- Closes the right end of an open linear stage, where hands lift and mount it.
- Datum: y from the yoke's front face, z from the host's bed.
- It lies against the base's end face, which has M3 threads, 7.5 mm deep, at y -48, 5 and 47, all at z 5.
- The yoke behind it reaches up to z 45 and back to y 52. A front wall with its screw heads reaches forward to y -55.3.
- The stage must stand on its base alone, never on this plate.
- Customers may add a cover, with M2.5 screws at (y, z) = (-46.5, 41.5), (-6, 41.5) and (-46.5, 12).
- The stage may be 125 mm wide; the outer face should be smooth.
- No working load. Indoor use, 300 a year.

The plate covers the ends of base, yoke and front wall, so its outline follows from that: y -56 to 54 covers the front screw heads and the yoke's rear, and the top is level with the yoke at z 45. The lower edge stops at z 0.5, so the host carries the base and not this plate.

At 4 mm it takes countersunk M3 heads, 1.8 mm deep in the cone and 0.1 mm under the face, and gives the M2.5 cover threads nearly nine turns. An M3 x 10 then reaches 6.1 mm into the base. All three screws are in the base, so the plate never pulls on the yoke.

It is milled from 6061-T6 flat bar and anodised black. Milling gives outline, threads, countersinks and edges on one machine. Every outer edge has a 0.4 mm chamfer and the corners 1 mm, because people lift the stage here.

The part in FreeCAD (millimetres):

```python
"""Right end plate. Lies flat: x and y are the stage's y and z, and the outer face is on top."""

import FreeCAD as App
import Part
from FreeCAD import Vector

CLEAR = {2: 2.4, 2.5: 2.9, 3: 3.4, 4: 4.5}
CSK_HEAD, CSK_SINK = 6.72, 0.1  # ISO 10642 M3, and how far it lies under the face
CSK_D = CSK_HEAD + 2 * CSK_SINK
EDGE = 0.4  # chamfer on the edges that a hand meets


def span(length, middle=0):
    return middle - length / 2, middle + length / 2


BASE_W = 104
SEAT_Z = 9  # top of the ribs that carry the yoke
RIB_W = 8  # of those ribs and of the front lip
LIP_Y, FRONT_RIB_Y = (RIB_W - BASE_W) / 2, 5
REAR_ROW_Y = 47
LOWER_T = 5  # thickness of the yoke's lower plate
SLOT_H = 20
UPPER_T = 10
SHOULDER_H = 1
SLOT_Z = SEAT_Z + LOWER_T
UPPER_Z = SLOT_Z + SLOT_H
RAIL_Z = UPPER_Z + UPPER_T
YOKE_TOP = RAIL_Z + SHOULDER_H
END_T, END_W, END_Y, END_CORNER = 4, 110, -1, 1
END_Z = (0.5, YOKE_TOP)  # clear of the host, so that the stage stands on the base's feet alone
SPARE_HOLES = [(-46.5, 41.5), (-6, 41.5), (-46.5, 12)]  # M2.5, for a cover
END_SCREWS = [(y, 5) for y in (LIP_Y, FRONT_RIB_Y, REAR_ROW_Y)]  # all in the base


def bore(x, y, d, depth):
    return Part.makeCylinder(d / 2, depth, Vector(x, y, END_T - depth))


def countersunk(x, y, depth):
    sink = (CSK_D - CLEAR[3]) / 2
    cone = Part.makeCone(CLEAR[3] / 2, CSK_D / 2, sink, Vector(x, y, END_T - sink))
    return bore(x, y, CLEAR[3], depth).fuse(cone)


def end_plate_outline():
    (x0, x1), (y0, y1), c = span(END_W, END_Y), END_Z, END_CORNER
    points = [
        (x0 + c, y0), (x1 - c, y0), (x1, y0 + c), (x1, y1 - c),
        (x1 - c, y1), (x0 + c, y1), (x0, y1 - c), (x0, y0 + c),
    ]
    return Part.Face(Part.makePolygon([Vector(x, y, 0) for x, y in points + points[:1]]))


plate = end_plate_outline().extrude(Vector(0, 0, END_T))
plate = plate.makeChamfer(EDGE, [e for e in plate.Edges if e.BoundBox.ZLength < 0.01])
for x, y in END_SCREWS:
    plate = plate.cut(countersunk(x, y, END_T))
for x, y in SPARE_HOLES:
    plate = plate.cut(bore(x, y, 2.5, END_T))

result = plate.removeSplitter()
Part.show(result)
```
